Datum: centre of the focusing lens's lower face; x right, y rearward, z up.

- Carries a small red pointer on the sliding lens cell, so that its dot moves with the focus.
- Lens cell: a cylinder 28 mm in diameter, from z −15 to z 9.6. The bracket must grip it without disturbing the optics, and come off again.
- Pointer's holder: swivels on an M4 x 12 screw along x, at y −41.3, z −4.5. The holder's face is at x 17, with its nut behind, and the screw comes from the right.
- An air fitting 10 mm across rises beside the cell, on x 25, y 0.
- Load: a 15 g pointer and the odd knock.
- Smoke and dust.
- 150 a year.

A slit collar grips a round cell evenly and can be turned or removed. I cut collar, clamping lug and arm as one flat outline from 9.53 mm aluminium plate. It sits from z −9 to 0.5, within the cell's length.

The bore is 28.1 mm, so the collar slides on, and its wall is about 5 mm. A 1.5 mm slit runs out through the lug on the left. An M4 screw closes it: one half of the lug has a clearance hole, the other the thread.

The arm leaves on the right and runs forward past the pivot. It is 7 mm thick, from x 17 to 24, so its inner side meets the holder's face. It starts at y −8, clear of the air fitting.

Both screws lie in the plate's plane, so their holes are drilled into its edges in a jig. Tumbling and black anodising finish it.

The model, in CadQuery:

```python
"""Pointer bracket. A slit collar on the lens cell, so that the dot follows the focus"""

import cadquery as cq

SLAB = 9.53
CLEAR = {3: 3.4, 4: 4.5, 5: 5.5, 6: 6.6, 8: 9, 12: 12.5}  # ISO 273 medium, but closer for M12
FOCAL = 63.5
CELL_D = 28
POINTER_TILT = 35
POINTER_OUT = 60
POINTER_PIVOT = 12
POINTER_RING, POINTER_RING_Z, POINTER_PLAY, POINTER_ARM = 38, -9, 0.1, (17, 24)
POINTER_LUG, POINTER_SLIT, POINTER_SCREW_X = (29, 8), 1.5, -23.5

POINTER_SEAT = cq.Location((0, 0, -FOCAL), (1, 0, 0), POINTER_TILT) * cq.Location((0, 0, POINTER_OUT))  # from the lens; its -z points at the focus
_, POINTER_PIVOT_Y, POINTER_PIVOT_Z = (POINTER_SEAT * cq.Location((0, 0, POINTER_PIVOT))).toTuple()[0]

(lug, half), (x0, x1), tip = POINTER_LUG, POINTER_ARM, POINTER_PIVOT_Y - SLAB / 2
base = cq.Workplane("XY", origin=(0, 0, POINTER_RING_Z))

ring = base.circle(POINTER_RING / 2).extrude(SLAB)
lugs = base.center(-lug / 2, 0).rect(lug, 2 * half).extrude(SLAB).edges("|Z and <X").fillet(2)
arm = (
    base.polyline([(0, -half), (x1, -half), (x1, tip), (x0, tip), (x0, -2 * half), (0, -2 * half)])
    .close()
    .extrude(SLAB)
    .edges("|Z and >X and >Y")
    .fillet(4)
    .edges("|Z and <Y")
    .fillet(2)
    .edges(cq.selectors.NearestToPointSelector((x0, -2 * half, POINTER_RING_Z + SLAB / 2)))
    .fillet(2)
)
bore = base.circle((CELL_D + POINTER_PLAY) / 2).extrude(SLAB)
slit = base.center(-lug / 2, 0).rect(lug, POINTER_SLIT).extrude(SLAB)

screw = cq.Workplane("XZ", origin=(POINTER_SCREW_X, 0, POINTER_PIVOT_Z))
pivot = cq.Workplane("YZ", origin=(x0, POINTER_PIVOT_Y, POINTER_PIVOT_Z))

bracket = (
    ring.union(lugs)
    .union(arm)
    .cut(bore)
    .cut(slit)
    .cut(screw.circle(CLEAR[4] / 2).extrude(half))
    .cut(screw.circle(4 / 2).extrude(-half))
    .cut(pivot.circle(CLEAR[4] / 2).extrude(x1 - x0))
)

result = bracket
```
